- Drives a bale wrapper's table from a hydraulic motor, by a 10B roller chain (pitch 15.875 mm, inner width 9.65 mm). The chain's side plates reach 7.35 mm to each side of the pitch line.
- The driven sprocket has 60 teeth and must turn at a fifth of the motor's speed.
- Motor shaft: 25 mm across, 37 mm long from its shoulder to its end, with an 8 x 7 x 32 mm key and an M8 thread in the end.
- Datum: the shaft's shoulder. The chain's middle runs 34 mm from it.
- Torque: 170 Nm driving, 234 Nm when the table is braked; 100 rpm.
- Splashed with water and dirt.
- Quantity: 300 a year.

A fifth of the speed with 60 teeth on the table means 12 teeth here. The piece is turned from C45 bar, its teeth milled, the keyway broached, then zinc plated. C45 suits the key: braking puts 234/0.0125 = 18.7 kN on its flank.

The toothed disc is 8 mm thick, which leaves 1.65 mm of play in the chain. The hub is all on one side and 30 mm long, so it reaches the shoulder and puts the teeth in the chain's plane without a spacer. Overall length is 38 mm, 1 mm more than the shaft, so a washer and M8 screw at the end clamp the sprocket itself.

The hub is 42 mm across. Between pins the chain's plates come in to 30.7 × cos 15° - 7.35 = 22.3 mm from the axis, so they clear it by 1.3 mm. Over the keyway's corners 4.7 mm of wall remains.

CAD program (OpenSCAD, mm):

```openscad
// Motor sprocket. z = 0 is the toothed end; the hub's end, at z = 38, sits on the shaft's shoulder.

$fn = 96;

PLATE = 8;
PITCH = 15.875;
SEAT_R = 5.2;
MOTOR_TEETH = 12;
SEAT_D = 25;
KEY_W = 8;
KEY_ROOF = 15.8;
HUB_D = 42;
HUB_L = 30;
c = 0.5;
eps = 0.01;

pitch_r = PITCH / 2 / sin(180 / MOTOR_TEETH);
tip_r = round(10 * (pitch_r + 3.7 - 0.8 * PITCH / MOTOR_TEETH)) / 10;
flank_angle = 70 - 45 / MOTOR_TEETH;
length = PLATE + HUB_L;

// Plate and hub, chamfered at both ends
module blank() {
    rotate_extrude()
        polygon([
            [tip_r - c, 0],
            [tip_r, c],
            [tip_r, PLATE],
            [HUB_D / 2, PLATE],
            [HUB_D / 2, length - c],
            [HUB_D / 2 - c, length],
            [SEAT_D / 2 + c, length],
            [SEAT_D / 2, length - c],
            [SEAT_D / 2, c],
            [SEAT_D / 2 + c, 0]
        ]);
}

// Gap between two teeth
module gap() {
    seat_x = pitch_r - SEAT_R * cos(flank_angle);
    seat_y = SEAT_R * sin(flank_angle);
    mouth_x = seat_x + 7.5 * sin(flank_angle);
    mouth_y = seat_y + 7.5 * cos(flank_angle);
    steps = 36;

    translate([0, 0, -eps])
        linear_extrude(PLATE + 2 * eps)
            polygon(concat(
                [for (i = [0:steps])
                    let (a = 180 - flank_angle + 2 * flank_angle * i / steps)
                    [pitch_r + SEAT_R * cos(a), SEAT_R * sin(a)]],
                [
                    [mouth_x, -mouth_y],
                    [mouth_x + 2, 0],
                    [mouth_x, mouth_y]
                ]
            ));
}

// Hub keyway
module keyway() {
    translate([0, -KEY_W / 2, -eps])
        cube([KEY_ROOF, KEY_W, length + 2 * eps]);
}

difference() {
    blank();
    for (i = [0:MOTOR_TEETH - 1])
        rotate([0, 0, i * 360 / MOTOR_TEETH])
            gap();
    keyway();
}
```
